This is the floor of a 2 kg bench pump, and it carries the mains parts. Datum: underside of the floor at the pump's centre; x right, y back.

It closes a plastic housing whose opening runs from x -111.4 to 111.4 and y -71 to 72.9. M3 screws pass up through rubber feet at (±103, -58) and (±103, 62). A snap-in mains inlet faces backward at y 71.5, centred at x 15, 23 mm up. It needs a cut-out of 47.5 x 27.5 mm in a 1.5 mm panel. Allow 50 N for plugging and unplugging.

A power supply, 62.5 x 51 mm, is held by M3 screws at (-87.5, 32) and (-48.5, 32), and gives off a few watts. Three M4 earth studs stand at x -10, 15 and 35, y 30. A buzzer above (55, -55) must be heard. Dry inside, 4 to 40 °C. Quantity: 1,500 a year.

The inlet's snaps ask for a 1.5 mm panel, and earth should reach that panel without a joint. So floor and inlet panel are one sheet of galvanised steel, laser cut and bent once.

The floor is 222 x 142 mm, which leaves about half a millimetre to the housing at each end. The tab is 100 mm wide and 45 mm high. Beside the cut-out 52.5 mm of its width remains. A 50 N push there gives 50 x 13.75 / 19.7 = 35 MPa, well within mild steel. Slots at both ends of the bend keep the sheet from tearing.

Two rows of nine slots, 18 x 3 mm, let out the supply's heat and the buzzer's sound. At 3 mm wide they keep fingers out. Foot holes are 3.6 mm and supply holes 3.5 mm for M3, and the three stud holes are 4 mm for pressed-in studs.

The part in CadQuery (millimetres):

```python
"""Base."""

import math

import cadquery as cq

FEET = [(x, y) for x in (-103, 103) for y in (-58, 62)]
FOOT_H = 8
BASE_T, BASE_Z, BASE_L, BASE_Y = 1.5, FOOT_H, 222, (-70.5, 71.5)
INLET_X = 15
INLET_Z = 31
INLET_CUT = (47.5, 27.5)
TAB_W = 100
TAB_TOP = 53
SUPPLY_AT, SUPPLY_HOLES = (-68, 32), 39
BASE_STUDS = [(x, 30) for x in (15, -10, 35)]
VENTS_AT, VENTS, VENT_PITCH, VENT = [(-55, -8), (55, -55)], 9, 8, (3, 18)  # by the supply and by the buzzer
SUPPLY_SCREWS = [(SUPPLY_AT[0] + s * SUPPLY_HOLES / 2, SUPPLY_AT[1]) for s in (-1, 1)]


def bend_section(plane, t, height):
    """A flange that rises from the origin along +y, outside face on x = 0, with its bend (radius t inside) toward -x."""
    c = math.sqrt(0.5)
    return (
        cq.Workplane(plane)
        .moveTo(-2 * t, 0)
        .threePointArc((-2 * t + 2 * t * c, 2 * t - 2 * t * c), (0, 2 * t))
        .lineTo(0, height)
        .lineTo(-t, height)
        .lineTo(-t, 2 * t)
        .threePointArc((-2 * t + t * c, 2 * t - t * c), (-2 * t, t))
        .close()
    )


def base_floor():
    reliefs = [(INLET_X + s * (TAB_W + BASE_T) / 2, BASE_Y[1]) for s in (-1, 1)]
    vents = [(x + (i - (VENTS - 1) / 2) * VENT_PITCH, y) for x, y in VENTS_AT for i in range(VENTS)]
    return (
        cq.Workplane("XY")
        .center(0, sum(BASE_Y) / 2)
        .rect(BASE_L, BASE_Y[1] - BASE_Y[0])
        .extrude(BASE_T)
        .edges("|Z")
        .fillet(4)
        .faces(">Z")
        .workplane(origin=(0, 0, 0))
        .moveTo(INLET_X, BASE_Y[1])
        .rect(TAB_W + 2 * BASE_T, 4 * BASE_T)
        .cutThruAll()
        .pushPoints(reliefs)  # bend reliefs
        .slot2D(7 * BASE_T, BASE_T, 90)
        .cutThruAll()
        .pushPoints(FEET)
        .hole(3.6)
        .pushPoints(SUPPLY_SCREWS)
        .hole(3.5)
        .pushPoints(BASE_STUDS)
        .hole(4)
        .pushPoints(vents)
        .slot2D(VENT[1], VENT[0], 90)
        .cutThruAll()
    )


tab_plane = cq.Plane((INLET_X, BASE_Y[1], 0), (0, 1, 0), (1, 0, 0))
tab = bend_section(tab_plane, BASE_T, TAB_TOP - BASE_Z).extrude(TAB_W / 2, both=True)

# IEC 60320 C14 inlet with switch
inlet = (
    cq.Workplane("XY")
    .box(INLET_CUT[0], 3 * BASE_T, INLET_CUT[1])
    .translate((INLET_X, BASE_Y[1], INLET_Z - BASE_Z))
)

result = base_floor().union(tab).cut(inlet)
```
